Armour on a toy robot's arm hangs from an axle, but its panels are fixed by pins that run square to that axle. A small block has to join the two.

- One cross axle, 4.8 mm across with 1.8 mm webs. It may pass right through, and it must hold the block against turning and sliding.
- One 4.8 mm pin, its axis square to the axle's and 8.0 mm away from it. The pin may enter from either side, and its 5.8 mm collar sinks 0.8 mm.
- Other blocks sit next to it on the same axle at 8 mm spacing. Panels lie against it where the pin enters.
- A child fits and removes it by hand. The axle should need no more than 25 N.
- The kit uses four in black, 400,000 a year, and five more in red.

Two crossing holes 8 mm apart settle the layout. I round each end about its own hole, so the block can turn about either axis without a corner striking its neighbour. It comes to 15.6 mm long, 7.4 mm along the axle and 7.8 mm along the pin, which fits the 8 mm spacing both ways.

The cross hole is 4.78 mm across for a 4.8 mm axle, but only over a 2 mm land in the middle. Outside the land it widens at 0.7°. A full-length grip would multiply the push, while the short land keeps it within 25 N, and the draft lets the cores out.

ABS is moulded with the pin hole in the mould's opening direction and a slide from each side for the cross hole. About 3 mm of plastic stands between the two holes and is left solid.

CAD program (build123d, mm):

```python
"""Cross block 2."""

import math
from functools import cache
from build123d import *

GRID = 8.0
BEAM_W = 7.4
BEAM_T = 7.8
HOLE_D, SEAT_D, SEAT_H = 4.9, 5.9, 0.8  # pin hole and its counterbore; the standard's is 6.2 and leaves a thinner wall
LAND, FLARE = 5.4, 0.04  # the straight middle of a hole, which grips, and how much its ends widen for draft
CROSS_D, CROSS_WEB, CROSS_LAND = 4.78, 1.83, 2.0  # cross hole; only its land is straight, the rest is drafted and lets the axle slide
END_PLAY = 0.1  # what a piece falls short of its grid cell
DRAFT = 0.7
POCKET_W, POCKET_H, POCKET_RING = 5.2, 3.2, 7.1  # coring between the holes of a beam


def polar(radius, degrees):
    return radius * math.cos(math.radians(degrees)), radius * math.sin(math.radians(degrees))


def turned(profile, axis=Axis.Z):
    """A body of revolution from (radius, place along the axis) corners."""
    with BuildPart() as body:
        with BuildSketch(Plane.XZ):
            Polygon(*(p if axis == Axis.Z else p[::-1] for p in profile), align=None)
        revolve(axis=axis)
    return body.part


def cross(across, web, stretch=0):
    with BuildSketch() as outline:
        Rectangle(across + 1 + stretch, web)
        Rectangle(web + stretch, across + 1)
        if stretch:
            SlotCenterToCenter(stretch, across, mode=Mode.INTERSECT)
        else:
            Circle(across / 2, mode=Mode.INTERSECT)
    return outline.sketch


@cache
def cross_hole(below=GRID / 2 + END_PLAY, above=GRID / 2 + END_PLAY, land=CROSS_LAND):
    """Along z, so far below and above the middle of its land."""
    with BuildPart() as hole:
        for z in sorted({-below, -min(below, land / 2), land / 2, above}):
            wider = 2 * max(abs(z) - land / 2, 0) * math.tan(math.radians(DRAFT))
            with BuildSketch(Plane.XY.offset(z)):
                add(cross(CROSS_D + wider, CROSS_WEB + wider))
        loft(ruled=True)
    return hole.part


@cache
def pin_hole(both_ends=True):
    """Along z through one grid cell, counterbored at +z and, if both_ends, at -z."""
    r, seat, end = HOLE_D / 2, BEAM_T / 2 - SEAT_H, GRID / 2 + END_PLAY
    half = [(r, LAND / 2), (r + FLARE / 2, seat), (SEAT_D / 2, seat), (SEAT_D / 2 + FLARE, end), (0, end)]
    return turned(([(x, -z) for x, z in half[::-1]] if both_ends else [(0, -end), (r, -end)]) + half)


def coring(spots):
    """The waisted pockets between neighbouring holes."""
    with BuildSketch() as pockets:
        for k, a in enumerate(spots):
            for b in spots[:k]:
                if abs(math.dist(a, b) - GRID) < 0.01:
                    with Locations(((a[0] + b[0]) / 2, (a[1] + b[1]) / 2)):
                        Rectangle(GRID - POCKET_W / 2, POCKET_W, rotation=math.degrees(math.atan2(b[1] - a[1], b[0] - a[0])))
        with Locations(*spots):
            Circle(POCKET_RING / 2, mode=Mode.SUBTRACT)
    return pockets.sketch


def row(kinds, start=(0, 0), angle=0):
    """Holes on the grid, one a letter: o takes a pin, + a cross axle."""
    return [((round(start[0] + polar(k * GRID, angle)[0], 6), round(start[1] + polar(k * GRID, angle)[1], 6)), kind) for k, kind in enumerate(kinds)]


kinds = "+o"

spots = {kind: [spot for spot, its in row(kinds) if its == kind] for kind in "o+"}
with BuildPart() as part:
    for plane, other, width, how in ((Plane.XY, "+", BEAM_W, {"taper": DRAFT}), (Plane.XZ, "o", BEAM_T, {"mode": Mode.INTERSECT})):
        first, last = -GRID * (kinds[0] == other), GRID * (len(kinds) - (kinds[-1] != other))
        with BuildSketch(plane):
            SlotCenterPoint(((first + last) / 2, 0), (last, 0), width)
        extrude(amount=GRID / 2 + END_PLAY, both=True, **how)
    if "oo" in kinds:
        for side in (1, -1):
            extrude(Pos(0, 0, side * BEAM_T / 2) * coring(spots["o"]), -side * POCKET_H, taper=DRAFT, mode=Mode.SUBTRACT)
    with Locations(*spots["o"]):
        add(pin_hole(), mode=Mode.SUBTRACT)
    with Locations(*spots["+"]):
        add(cross_hole(), rotation=(90, 0, 0), mode=Mode.SUBTRACT)

result = part.part
```
